The rigid front of a mains plug guides the mating connector and holds three pins.

Datum: centre of the mating face, z = 0; the cord leaves along +z, earth is toward +y.
- Recess (standard): 24.25 x 16.3 mm, 17 mm deep, two 4.7 mm chamfered corners at +y.
- Pins at (-7, -2), (0, 2) and (7, -2): 2 x 4 mm blades, then 4.6 mm shanks from z = 19 to 21, then 2.5 mm tubes to z = 26.2.
- The pins come already wired, from the rear. A tool must reach the backs of the shanks from +y.
- A soft grip is moulded on behind z = 19. Outside it is 29 x 20.5 mm to z = 26, then 24.4 x 16.4 mm to z = 41.5. It must not pull off at 60 N.
- At least 3 mm between bare poles.
- Mating force up to 17 N a pin; 70 °C; V0.
- Outside at most 32 x 24 mm.
- 500,000 a year.

The pins must keep their pitch at 70 °C, so this is a hard injection moulding in PA6 V0.

The floor is 4 mm thick. Slots of 1.94 x 3.94 mm hold the blades and 4.54 mm bores hold the shanks, both 0.06 mm tight. The step at z = 19 sets the pins' depth. Between neighbouring shanks, 3.46 mm of nylon remains.

A skirt runs back to z = 38 inside the grip. It is open toward +y, so the pressing tool can get behind the shanks and the soft compound can flow in. Two 1.4 mm barriers reach z = 30, past the ends of the tubes.

Each side of the skirt has a 5 x 3 mm window that the grip fills. Both together carry 60 N at 2.1 MPa of shear in the soft compound.

The cup's walls go from 2.1 mm at the floor to 1.7 mm near the rim, because both faces have 0.6° of draft.

CAD program (CadQuery, mm):

```python
"""Shroud."""

import cadquery as cq

RECESS_W, RECESS_H, RECESS_L, RECESS_KEY, RECESS_R = 24.25, 16.3, 17, 4.7, 2.5
POLE_PITCH, EARTH_OFFSET = 14, 4
BLADE_T = 2
BLADE_W = 4
POLES = [(-POLE_PITCH / 2, -EARTH_OFFSET / 2), (0, EARTH_OFFSET / 2), (POLE_PITCH / 2, -EARTH_OFFSET / 2)]
DRAFT = 0.6
EDGE_R = 0.8
CORNER_R = 0.4
TIGHT = 0.06
SHROUD_W, SHROUD_H, SHROUD_L, SHROUD_KEY, SHROUD_R = 28.5, 20.5, 19, 6, 4
SKIRT_W, SKIRT_H, SKIRT_Y, SKIRT_END, SKIRT_WALL = 21.6, 12.5, -6.9, 38, 1.3
WINDOW_H, WINDOW_L, WINDOW_Y, WINDOW_Z = 5, 3, -1, 23
BORE_Z, SEAT_Z, BARRIER_T, BARRIER_END = 19, 21, 1.4, 30
BLADE_R = 0.2
SHANK_D = 4.6


def at(z, y=0):
    return cq.Workplane("XY", origin=(0, y, z))


def keyed(z, w, h, key, r):
    """The coupler's outline, with two chamfered corners on the earth side."""
    x, y = w / 2, h / 2
    side = [(x, -y), (x, y - key), (x - key, y)]
    points = side + [(-u, v) for u, v in side[::-1]]
    outline = cq.Wire.makePolygon([cq.Vector(u, v, z) for u, v in points], close=True)
    outline = outline.fillet2D(r * 0.7, [v for v in outline.Vertices() if v.Center().y > 0])
    outline = outline.fillet2D(r, [v for v in outline.Vertices() if v.Center().y < 0.01 - y])
    return at(z).add(outline).toPending()


def window(reach):
    """A window in the skirt's side, which lets the PVC in at the floor and keys it"""
    return (
        cq.Workplane("YZ", origin=(SKIRT_W / 2 - SKIRT_WALL, WINDOW_Y, WINDOW_Z))
        .placeSketch(cq.Sketch().rect(WINDOW_H, WINDOW_L).vertices().fillet(EDGE_R).reset())
        .extrude(reach, taper=-DRAFT)
    )


def make_shroud():
    shroud = keyed(SHROUD_L, SHROUD_W, SHROUD_H, SHROUD_KEY, SHROUD_R).extrude(-SHROUD_L, taper=DRAFT)

    # C14 recess
    recess = keyed(RECESS_L, RECESS_W, RECESS_H, RECESS_KEY, RECESS_R).extrude(-RECESS_L, taper=-DRAFT)
    recess_floor = cq.selectors.BoxSelector(
        (-SHROUD_W, -SHROUD_H, RECESS_L - 0.1), (SHROUD_W, SHROUD_H, RECESS_L + 0.1)
    )
    shroud = shroud.cut(recess).edges(recess_floor).fillet(CORNER_R).edges("<Z").fillet(EDGE_R)

    skirt = (
        at(SHROUD_L, SKIRT_Y + SKIRT_H / 2)
        .placeSketch(cq.Sketch().rect(SKIRT_W, SKIRT_H).vertices("<Y").fillet(RECESS_R).reset())
        .extrude(SKIRT_END - SHROUD_L, taper=DRAFT)
    )
    # it is open along the earth side, for the fork that presses the pins home and for the air
    cavity = (
        at(SEAT_Z, SKIRT_Y + SKIRT_WALL + SKIRT_H)
        .placeSketch(
            cq.Sketch()
            .rect(SKIRT_W - 2 * SKIRT_WALL, 2 * SKIRT_H)
            .vertices()
            .fillet(RECESS_R - SKIRT_WALL)
            .reset()
        )
        .extrude(SKIRT_END - SEAT_Z, taper=-DRAFT)
    )
    shroud = shroud.union(skirt).cut(cavity)
    shroud = shroud.cut(window(SKIRT_W)).cut(window(SKIRT_W).mirror("YZ", (0, 0, 0)))

    # barriers between the poles
    barriers = (
        at(SEAT_Z, SKIRT_Y + SKIRT_H / 2)
        .rarray(POLE_PITCH / 2, 1, 2, 1)
        .rect(BARRIER_T, SKIRT_H - SKIRT_WALL / 2)
        .extrude(BARRIER_END - SEAT_Z, taper=DRAFT)
    )
    shroud = shroud.union(barriers)

    blades = (
        at(RECESS_L)
        .pushPoints(POLES)
        .rect(BLADE_T - TIGHT, BLADE_W - TIGHT)
        .extrude(BORE_Z - RECESS_L)
        .edges("|Z")
        .fillet(BLADE_R)
    )
    shanks = at(BORE_Z).pushPoints(POLES).circle((SHANK_D - TIGHT) / 2).extrude(SEAT_Z - BORE_Z)
    return shroud.cut(blades).cut(shanks)


result = make_shroud()
```
